We need a strut behind each foot of the front bumper on a tracked sprayer. Without it the deck's thin front rim would take every knock.

Measure from the deck's underside and from the front face of the foremost cross-member, which is 35 deep and lies against the deck. The bumper foot is screwed to a backing plate whose rear face is 197 mm ahead of that face. The plate is 96 wide and 22 high, centred 18.5 below the deck. Its two M8 threads are 35 either side of the strut's centreline, and the screw tips must stay free. The rim ends 35.5 below the deck's underside.

The bumper's leg bends before it passes on more than 2 kN rearward and 250 N m about a crosswise axis. Expect mud and washing. We build 300 machines a year with two struts each, so 600.

The strut has to take a push and, more important, the bending that comes with it. I use square tube, which is as stiff sideways as it is up and down.

I choose 35 x 35 x 2 in S235. It is as deep as the cross-member, so it meets that face fully and can be welded to the deck along its top. With its rounded corners, its section modulus is about 2,630 mm3. The 250 N m then gives 95 MPa and the push adds 8, against a yield of 235.

At 35 wide it stays well inside the two screws, which are 70 apart. The length is 197, sawn square at both ends. There are no holes or folds, so the saw is the only forming step. Powder coat goes on with the welded frame.

The model, in CadQuery:

```python
"""Bumper brace. Its origin is on the tube's centreline, 17.5 below the deck's underside, at the backing plate's rear face; z runs rearward to the cross-member, and y points up."""

import cadquery as cq

DECK_L = 1515
DECK_T = 2.5
JOIST = 35
JOIST_WALL = 2
JOIST_YS = (230, 580, 820, 1060, 1290)
BACKING_T = 8
BRACE_FROM, BRACE_TO = JOIST_YS[-1] + JOIST / 2, DECK_L - DECK_T - BACKING_T  # behind the bumper's feet
w = JOIST
h = JOIST
wall = JOIST_WALL
length = BRACE_TO - BRACE_FROM

bore = (
    cq.Workplane("XY")
    .rect(w - 2 * wall, h - 2 * wall)
    .extrude(length)
    .edges("|Z")
    .fillet(0.5 * wall)
)
tube = (
    cq.Workplane("XY")
    .rect(w, h)
    .extrude(length)
    .edges("|Z")
    .fillet(1.5 * wall)
    .cut(bore)
)

result = tube
```
